A tug of 90 N on a fibre cable has to reach the plug's housing through the cable's aramid yarn, without loading the two 0.25 mm coated fibres inside. The housing, split along the cable's axis, offers a hexagonal pocket 5.1 mm across flats and 1.65 long; behind it stands a web 1.2 thick with a 4.2 mm round opening, through which the cable side passes. The yarn is clamped on this part by a crimped ring with a 0.4 mm wall, which must fit the opening with 0.1 mm to spare all round and reach up to the pocket. Twist of the cable must be held too. Yearly need: 200,000.

A hexagon held in the pocket takes both pull and twist, so I turn the part from 5 mm hexagon bar in free-cutting brass C360, in one chucking. The hexagon stays 1.5 mm long. Against the web it bears on 21.7 - 13.9 = 7.8 mm², or 11.5 MPa at 90 N.

The opening less its clearance allows a ring of 4.0, and two 0.4 walls leave 3.2 mm for the barrel and the yarn on it. A barrel of 3.2 would take it all: yarn only 0.1 thick under the ring would swell it to 4.2, which fills the opening and leaves none of the 0.1 to spare. So the barrel is 3.0 and the groove bottoms are 2.7, which gives the yarn 0.1 all round. The barrel runs 7.25 mm back from the hexagon, to give the crimp length. Three grooves, 0.5 wide and 0.15 deep, let the yarn sink in under the ring.

The bore is 2.0 mm, a stock drill size, and both fibres lie loose in it. Under the grooves the wall is still 0.35 mm, and the section there carries 90 / (π/4 x (2.7² - 2.0²)) = 35 MPa, far below the yield of C360.

The model, in CadQuery:

```python
"""Anchor sleeve. Its hexagon takes the cable's pull and twist from the crimped yarn to the shell; the fibres slide freely in its bore."""

from math import cos, radians, sin
import cadquery as cq

SEAM_Z = 5.0
AXIS_Z = SEAM_Z
SLEEVE_X, SLEEVE_D, SLEEVE_BORE, HEX_AF, HEX_L = (-13.0, -4.25), 3.0, 2.0, 5.0, 1.5  # leaves the yarn 0.1 under the ring
HEX_X = (SLEEVE_X[1] - HEX_L, SLEEVE_X[1])
GRIP_XS, GRIP_W, GRIP_D = (-12.0, -10.5, -9.0), 0.5, 2.7  # grooves for the yarn


def end_view(x):
    """A workplane (y, z) at x, centred on the cable's axis."""
    return cq.Workplane("YZ", origin=(x, 0, AXIS_Z))


def hexagon(across_flats):
    """On the cable's axis, with two flats upright."""
    r = across_flats / 2 / cos(radians(30))
    return [(r * sin(radians(a)), r * cos(radians(a))) for a in range(0, 360, 60)]


sleeve_length = SLEEVE_X[1] - SLEEVE_X[0]

sleeve = (
    end_view(SLEEVE_X[0])
    .circle(SLEEVE_D / 2)
    .extrude(sleeve_length)
    .union(end_view(HEX_X[0]).polyline(hexagon(HEX_AF)).close().extrude(HEX_L))
    .cut(end_view(SLEEVE_X[0]).circle(SLEEVE_BORE / 2).extrude(sleeve_length))
)
for x in GRIP_XS:
    sleeve = sleeve.cut(end_view(x).circle(SLEEVE_D / 2).circle(GRIP_D / 2).extrude(GRIP_W))

result = sleeve
```
